A suspension arm on our tracked robot swings on a pin that is screwed into the hull. We need the piece between the two.

From the axis outward: the pin has a 16 mm shank, then a shoulder 27.9 mm across, which is drawn down with 18 kN towards a soft aluminium side plate. Round the shoulder lies the flange of the arm's bronze bush, 28 to 42 mm across, which swings through some 20°. With 1,100 N on the wheel, the flange's edge presses with up to 1.5 kN. Outside the arm the pin has a head, 14.1 mm from its shoulder; the arm and its two bush flanges take up 14.0 mm of that.

There is 1.0 mm between plate and flange, of which roughly 0.1 mm must remain as play. It lives in mud, water and road salt. Quantity: 300 a year, ten per robot.

One flat ring does two jobs here. Its inner part is clamped under the pin's shoulder, and its outer part is the face on which the bronze flange turns.

The clamped ring, from 16.8 to 27.9 mm, has 390 mm², so 18 kN presses it with 46 MPa. Bare aluminium would stand that, but not a gritty bronze flange rubbing on it. Hard-rolled 301 stainless gives a hard running face and resists the wet without a coating that could wear or settle under the clamp load.

The thickness is 0.91 mm, which fits the gap with 0.09 mm to spare. It doesn't set the arm's play: the pin's shoulder stands on the ring, so a thicker ring would move the pin's head and the arm outward together. The play is 14.1 − 14.0 = 0.1 mm, and is held by the pin's length from shoulder to head. The outside is 42 mm, so the whole flange is supported. The 16.8 mm hole clears the shank by 0.4 mm all round.

At 300 a year a stamping die isn't worth making. The rings are laser-cut from strip, which already has the right thickness and hardness.

The model, in OpenSCAD:

```openscad
// Seat washer. Spreads a pivot pin's shoulder over the side plate, and is the arm's inner thrust face.

$fn = 96;

ARM_EYE_D = 42;
PIVOT_SHANK = 16;
SEAT_WASHER_T = 0.91;
eps = 0.01;

difference() {
    cylinder(d = ARM_EYE_D, h = SEAT_WASHER_T);
    translate([0, 0, -eps])
        cylinder(d = PIVOT_SHANK + 0.8, h = SEAT_WASHER_T + 2 * eps);
}
```
